A steering gearmotor has to be fixed to three posts inside a mower's sealed chassis. Coordinates are from the steering axis, y forward, with z = 0 at the tops of the posts.

The posts have M3 threads at (-22.5, -10.5), (22.5, -10.5) and (0, -25). The motor stands upright with its face at z = 2. It is 36 mm across and 60 mm tall, weighs 0.31 kg, and has a 16 mm pilot 2 mm high and four M3 threads on a 28 mm circle, at 45 degrees to x. Its output shaft points down.

Peak torque is 3 N m, and the mower can land with five times gravity. The air inside is dry apart from some condensation. The motor is screwed on at the bench, and the unit is then fixed from above with the motor in place. Plan on 100,000 a year.

Everything this part joins lies in two parallel planes 2 mm apart, so a flat 2 mm plate does the job. It is stamped in one stroke, holes and outline together, and needs no bending. Galvanised steel copes with condensation without a later finish.

The posts all stand beside or behind the axis, so the motor's centre overhangs them by 10.5 mm. In a landing that is 0.31 x 9.81 x 5 = 15 N on a short arm, which a plate this wide hardly notices. Torque matters more: 3 N m puts up to 60 N across a post screw and 54 N across each motor screw.

A 16.1 mm hole centres the motor by its pilot, so the screws only clamp. All seven screw holes are 3.4 mm. The post holes lie outside the motor's 18 mm radius, so a driver reaches them past the motor.

The outline runs round the holes with corners of 6 to 10 mm radius.

The model, in build123d:

```python
"""Steering bracket."""

import math
from build123d import *

BRACKET_POSTS, STEER_PCD = [(-22.5, -10.5), (0, -25), (22.5, -10.5)], 28


def outline(points, plane=Plane.XY):
    """A face through corners (x, y) or (x, y, radius), facing along the plane's normal."""
    area = sum(a[0] * b[1] - b[0] * a[1] for a, b in zip(points, [*points[1:], points[0]]))
    face = Face(Wire.make_polygon([p[:2] for p in (points if area > 0 else points[::-1])]))
    for x, y, *radius in points:
        if radius and radius[0]:
            face = face.fillet_2d(radius[0], [face.vertices().sort_by_distance((x, y, 0))[0]])
    return plane * face


def both(half):
    """The corners of a symmetric outline, from those of its right half."""
    return [*half, *((-x, *rest) for x, *rest in half[::-1] if x)]


def around(radius, count, start=0.0):
    return [(radius * math.cos(a := math.radians(start + 360 * k / count)), radius * math.sin(a)) for k in range(count)]


def cone(d, start, end, at=(0, 0), draft=0.5, plane=Plane.XY):
    """A round post or hole, d across at start, that narrows by its draft toward end."""
    place = Plane(plane.from_local_coords((*at, start)), plane.x_dir, plane.z_dir * math.copysign(1, end - start))
    height = abs(end - start)
    return Solid.make_cone(d / 2, d / 2 - height * math.tan(math.radians(draft)), height, place) if draft else Solid.make_cylinder(d / 2, height, place)


def cut(*tools):
    add([t for tool in tools for t in (tool if isinstance(tool, list) else [tool])], mode=Mode.SUBTRACT)


STEER_SCREWS = around(STEER_PCD / 2, 4, 45)
BRACKET_OUTLINE = both([(20, 20, 10), (29.5, -9, 6), (22.5, -20, 6), (7, -30.5, 6)])

with BuildPart() as bracket:
    extrude(outline(BRACKET_OUTLINE), 2)
    cut(cone(16.1, -1, 3, draft=0), [cone(3.4, -1, 3, p, 0) for p in STEER_SCREWS + BRACKET_POSTS])

result = bracket.part
```
